- Holds a 48 V power supply upright beside the motor in a bench pump, and carries the cables that pass above it.
- Datum: x from the case's mid-plane, y from its front edge, z from the bench.
- Supply: 215 × 115 × 50 mm, 0.95 kg. Its four M4 holes lie 75 mm before and behind y 120, and 25 mm above and below z 105. A screw may enter 4 mm at most.
- Floor: top at z 19.5, with 4.5 mm holes at (x, y) 58, 57; 58, 202; 22, 213. Screws come from below.
- Motor bracket: front face at y 34.5, edge at x 38, with 4.5 mm holes at x 28, z 63 and 139. Screws come from behind. Posts 15 mm across stand on that face at x 27, z 46 and 156.
- Room: motor up to x 2, cover from x 117.5.
- Dry, warm air. 200 a year.

The supply is light but tall, so the tray must not sway when the pump is carried. I fix it at the floor and at the motor bracket.

One piece of 1.5 mm stainless 304, laser-cut and folded, does this without tooling. The upright plate stands at x 42, and the supply sits on its outer face. M4 × 5 screws through 1.5 mm of sheet enter 3.5 mm, inside the 4 mm limit.

- **Long foot:** 26 mm wide, under the supply, with two of the floor screws.
- **Ear:** 23 mm wide, from z 55 to 147, lying on the front of the bracket. It passes between the two posts with 1.5 mm to spare at each end.
- **Rib:** the rear edge is folded 32 mm towards the motor and stiffens the plate. A short foot at its lower edge takes the third floor screw.
- **Nuts:** the foot and ear holes are 5.4 mm for clinch nuts, since no hand reaches behind them.
- **Cables:** two 8 × 3 mm slots near the top edge take ties.

CAD program (CadQuery, mm):

```python
"""Supply tray. Its ear is screwed to the motor bracket, and its rib stands on a foot of its own."""

import cadquery as cq

FOOT_H = 18
SHEET = 1.5
BEND_R = 1.5
FLANGE = 21
FRONT_Y = 3
FLOOR_Z = FOOT_H + SHEET
OUTER_R = BEND_R + SHEET
TRAY_X, TRAY_END, TRAY_TOP, TRAY_FOOT, TRAY_RIB, EAR_W, EAR_Z = 42, 226, 180, 26, 32, 23, (55, 147)
TRAY_SCREWS, TRAY_TIES, EAR_SCREWS = [(58, 57), (58, 202), (22, 213)], [120, 210], [(28, z) for z in (EAR_Z[0] + 8, EAR_Z[1] - 8)]
SUPPLY_AT, SUPPLY_HOLES = (120, 105), [(x, y) for x in (-75, 75) for y in (-25, 25)]
POST_L = 30
BRACKET_Y = FRONT_Y + SHEET + POST_L


def angle_section(plane, leg_x, leg_y, t, radius):
    """Sheet bent square, its outer corner at the origin."""
    outer = radius + t
    return (
        cq.Workplane(plane)
        .moveTo(leg_x, 0)
        .lineTo(leg_x, t)
        .lineTo(outer, t)
        .tangentArcPoint((t, outer), relative=False)
        .lineTo(t, leg_y)
        .lineTo(0, leg_y)
        .lineTo(0, outer)
        .tangentArcPoint((outer, 0), relative=False)
        .close()
    )


front, rear, rib_z = BRACKET_Y + BEND_R, TRAY_END - OUTER_R, FLOOR_Z + 2 * OUTER_R

web = cq.Workplane("XY", origin=(TRAY_X + SHEET / 2, (front + rear) / 2, rib_z)).box(
    SHEET, rear - front, TRAY_TOP - rib_z, centered=(True, True, False)
)
flange = angle_section(
    cq.Plane((TRAY_X, (front + rear) / 2, FLOOR_Z), (1, 0, 0), (0, -1, 0)),
    TRAY_FOOT, FLANGE, SHEET, BEND_R,
).extrude((rear - front) / 2 - 11, both=True)  # its ends clear the brake's die
ear = angle_section(
    cq.Plane((TRAY_X + SHEET, BRACKET_Y - SHEET, EAR_Z[1]), (-1, 0, 0), (0, 0, -1)),
    EAR_W, 2 * OUTER_R, SHEET, BEND_R,
).extrude(EAR_Z[1] - EAR_Z[0])
rib = angle_section(
    cq.Plane((TRAY_X + SHEET, TRAY_END, rib_z), (-1, 0, 0), (0, 0, 1)),
    TRAY_RIB, 2 * OUTER_R, SHEET, BEND_R,
).extrude(EAR_Z[1] - rib_z)
foot = angle_section(
    cq.Plane((TRAY_X + SHEET - TRAY_RIB, TRAY_END, FLOOR_Z), (0, -1, 0), (-1, 0, 0)),
    FLANGE, FLANGE, SHEET, BEND_R,
).extrude(2 * OUTER_R - TRAY_RIB)

tray_holes = cq.Workplane("XY", origin=(0, 0, FLOOR_Z)).pushPoints(TRAY_SCREWS).circle(5.4 / 2).extrude(SHEET)
ear_holes = cq.Workplane("XZ", origin=(0, BRACKET_Y, 0)).pushPoints(EAR_SCREWS).circle(5.4 / 2).extrude(SHEET)
supply_holes = cq.Workplane("YZ", origin=(TRAY_X, *SUPPLY_AT)).pushPoints(SUPPLY_HOLES).circle(4.5 / 2).extrude(SHEET)
# slots for cable ties
tie_slots = (
    cq.Workplane("YZ", origin=(TRAY_X, 0, 0))
    .pushPoints([(y, TRAY_TOP - 5) for y in TRAY_TIES])
    .slot2D(8, 3)
    .extrude(SHEET)
)

result = (
    web.union(flange)
    .union(ear)
    .union(rib)
    .union(foot)
    .cut(tray_holes)
    .cut(ear_holes)
    .cut(supply_holes)
    .cut(tie_slots)
)
```
